- Hides and ventilates the stepper motor behind a turning head. It is the most visible part of the machine's upper end.
- Datum: the deck's upper edge, and the head's pan axis. x is the distance behind that axis.
- Deck: open tray from x = 35.5 to 140, 87 mm wide outside and 83.2 mm inside.
- Motor: centred at x = 72, 42.3 mm square, 50 mm high. Its 4 mm lead leaves at the rear and bends out to about x = 108, measured over its outside.
- Two posts, 11 mm across and 28 mm high, at x = 127, 26 mm either side of the middle. Each has a 3.4 mm hole through a 2.5 mm top, reached from below.
- The turning head sweeps back to x = 42.6 above the tray. Its round foot turns inside the tray, back to x = 50 and up to 1 mm below the deck's edge.
- No screws may show. Stray balls hit it.
- 1,500 a year.

The things underneath have three outlines, and the cover follows them in steps. The lowest step, 97 × 87 mm, closes the tray. The middle one rises to 40.5 mm over the posts, and the top one to 69.5 mm over the motor and its lead. The front wall stands at x = 43, just clear of the head.

ABS with 2 mm walls takes ball hits and paint. All steps narrow upwards, so the core pulls straight out.

Heat gathers above the motor. Each side of the top step therefore has twelve slots of 1.6 × 20 mm, formed by a slide in the mould. They start below the motor's top and end above it.

Two bosses reach down to the posts. Screws come up through the posts into them, so none shows. Four lugs reach 2.5 mm into the tray, 0.26 mm inside its walls, and keep the long sides in line without more screws.

The part in FreeCAD (millimetres):

```python
"""Stepped cover. The deck's upper edge is z = 66 and the pan axis is x = 0. x points forward, so the brief's distances behind the axis are negative here."""

import math
import FreeCAD as App
import Part
from FreeCAD import Vector

SLIGHT = 0.6  # draft on the steps, lugs and bosses, and in the screw holes
PILOT = {2.2: 1.75, 2.9: 2.3, 3.5: 2.8}  # for tapping screws in plastic
DECK_Z1 = 66
LID_STEPS = [(-140, -43, 43.3, 73.5), (-137.5, -46, 37, 106.5), (-113, -46, 33.2, 135.5)]  # rear, front, half width, top
LID_WALL, LID_SCREWS, LID_SEAT = 2, [(-127, -26), (-127, 26)], 94
LID_VENT_X, LID_VENT_Z, LID_VENTS, LID_VENT_PITCH, LID_VENT = -78, 118.5, 12, 4.2, (1.6, 20)


def polar(r, angle, z=0):
    return Vector(r * math.cos(math.radians(angle)), r * math.sin(math.radians(angle)), z)


def lean(height, draft=SLIGHT):
    return height * math.tan(math.radians(draft))


def oblong(x0, x1, y0, y1, z, r=0, inset=0.0):
    """The wire at height z, moved inward by the inset. r = 0 gives sharp corners."""
    bends = []
    for x, y, a in [(x0 + r, y0 + r, 180), (x1 - r, y0 + r, 270), (x1 - r, y1 - r, 0), (x0 + r, y1 - r, 90)]:
        if r:
            bends.append([Vector(x, y, z) + polar(r - inset, a + turn) for turn in (0, 45, 90)])
        else:
            bends.append([Vector(x, y, z) + polar(-inset * math.sqrt(2), a + 45)])
    edges = []
    for bend, following in zip(bends, bends[1:] + bends[:1]):
        if len(bend) == 3:
            edges.append(Part.Arc(*bend).toShape())
        edges.append(Part.makeLine(bend[-1], following[0]))
    return Part.Wire(edges)


def prism(x0, x1, y0, y1, z0, z1, r=0, inset=0.0, edge=0):
    """The oblong taken from z0 to z1. It narrows by the draft on its way, and its far edge is rounded."""
    near = oblong(x0, x1, y0, y1, z0, r, inset)
    far = oblong(x0, x1, y0, y1, z1, r, inset + lean(abs(z1 - z0)))
    solid = Part.makeLoft([near, far], True, True)
    if edge:
        solid = solid.makeFillet(edge, [e for e in solid.Edges if abs(e.CenterOfMass.z - z1) < 1e-4])
    return solid


def pegs(d, spots, z0, z1, draft=SLIGHT):
    length = abs(z1 - z0)
    return [Part.makeCone(d / 2, d / 2 - lean(length, draft), length, Vector(x, y, z0), Vector(0, 0, z1 - z0))
            for x, y in spots]


def lid_body(inset=0.0):
    body = None
    for rear, front, half, top in LID_STEPS:
        tier = prism(rear, front, -half, half, DECK_Z1, top - inset, 3, inset, 0 if inset else 1.8)
        body = body.fuse(tier).removeSplitter() if body else tier
    return body


def lid_vents(way):
    (wide, high), half = LID_VENT, LID_STEPS[2][2]
    deep = LID_WALL + 1.2
    y = half - deep if way > 0 else -half
    return [Part.makeBox(wide, deep, high, Vector(x - wide / 2, y, LID_VENT_Z - high / 2))
            for x in (LID_VENT_X + LID_VENT_PITCH * (k - (LID_VENTS - 1) / 2) for k in range(LID_VENTS))]


(_, _, half, flange), (_, _, _, step), (_, _, _, top) = LID_STEPS
lid = lid_body().cut(lid_body(LID_WALL))
lid = lid.fuse(pegs(6, LID_SCREWS, step - LID_WALL, LID_SEAT)).removeSplitter()
lid = lid.cut(pegs(PILOT[2.9], LID_SCREWS, LID_SEAT, step - LID_WALL))
lugs = []
for x in (-115, -52):  # lugs that stand inside the deck
    for way in (-1, 1):
        y0, y1 = sorted((way * (half - 1.9), way * (half - 5.5)))
        lugs.append(prism(x - 0.9, x + 0.9, y0, y1, flange - LID_WALL, DECK_Z1 - 2.5))
lid = lid.fuse(lugs).removeSplitter()
lid = lid.cut(pegs(8, [(LID_VENT_X, 0)], top, top - 0.6, 20))
lid = lid.cut(lid_vents(1) + lid_vents(-1)).removeSplitter()

result = lid
Part.show(result)
```
